Hose pressure has to open a bypass ball against a spring, and this part does it. Heights are from its upper stop, the nose of a gland. Below, it slides in a 12 mm bore down to a shoulder at −9.5 mm with a 9 mm hole; the ball's top is at −21.6 mm, inside a seat of 6.5 mm bore from −18 to −23 mm. Above, it passes the gland's 8 mm bore up to 30 mm. A 3 mm cross pin at 27.5 mm runs in the gland's slot to stop rotation. Two M6 limit nuts sit at 42 to 48 mm, and an M6 adjusting nut above them takes the spring's upward push, 856 N as the ball starts to open and 1,020 N at full travel. Pressure between gland and piston reaches 290 bar in water, and opening the ball takes 962 N. Travel is 2.5 mm; 1,000 a year.

Pressure works on the ring between a 12 mm head and an 8 mm stem, 62.8 mm². At 290 bar that gives 1,822 N, just over the 1,818 N that ball and spring take together as the ball starts to open. Once it is open, only the spring pushes back. The head is 7 mm long and so reaches the shoulder after 2.5 mm.

It is turned from stainless 420, hardened, and ground on head and stem where they slide. Each has a 3 mm wide groove, room for a 1.5 mm O-ring and a 1 mm back-up ring against extrusion.

The lower end narrows to a 3 mm tip that passes the seat and leaves room for the water. It is the most loaded section: 962 N on 7.1 mm² is 136 MPa, so it is kept about 7 mm long. It stops 0.5 mm above the ball, which lets the ball close fully.

The spring pulls on the M6 thread. Its 4.6 mm relief sees 61 MPa. A 3 mm cross hole holds the pin.

The part in CadQuery (millimetres):

```python
"""Piston, with z upward. Its upper stop, the gland's nose, is at z = PISTON_Z = 28, so heights from the stop are z - 28."""

from math import sqrt
import cadquery as cq

M6 = (6, 1, 5)
BALL_D = 9
BALL_SEAT = (5, 10)
BALL_BORE = 6.5
PISTON_D = 12
PISTON_ROD = 8
PISTON_Z = 28
PISTON_H = 7
BALL_GAP = 0.5
STEM_PIN_D = 3
STEM_PIN_Z = 55.5
LOCK_Z = 66
BALL_Z = BALL_SEAT[0] - sqrt(BALL_D**2 - BALL_BORE**2) / 2


PISTON = [(3, BALL_Z + BALL_D / 2 + BALL_GAP), (3, 14), (6, 17), (6, PISTON_Z - PISTON_H), (PISTON_D - 0.06, PISTON_Z - PISTON_H), (PISTON_D - 0.06, PISTON_Z),
          (PISTON_ROD - 0.05, PISTON_Z), (PISTON_ROD - 0.05, LOCK_Z), (M6[0], LOCK_Z), (M6[0], LOCK_Z + 25), (M6[0] - 2, LOCK_Z + 26)]
PISTON_GROOVES = [(PISTON_D - 2.5, 22.5, 25.5), (PISTON_ROD - 2.5, 37.5, 40.5), (4.6, LOCK_Z, LOCK_Z + 2)]


def spin(outline):
    """Revolves (diameter, z) points, closed along the axis."""
    points = [(0, outline[0][1]), *[(d / 2, z) for d, z in outline], (0, outline[-1][1])]
    return cq.Workplane("XZ").polyline(points).close().revolve(360, (0, 0), (0, 1))


def groove(d, z0, z1):
    return cq.Workplane("XY").workplane(offset=z0).circle(d).circle(d / 2).extrude(z1 - z0)


piston = spin(PISTON)
for sizes in PISTON_GROOVES:
    piston = piston.cut(groove(*sizes))
stem_pin = cq.Workplane("YZ").center(0, STEM_PIN_Z).circle(STEM_PIN_D / 2).extrude(PISTON_ROD / 2, both=True)
piston = piston.cut(stem_pin)

result = piston
```
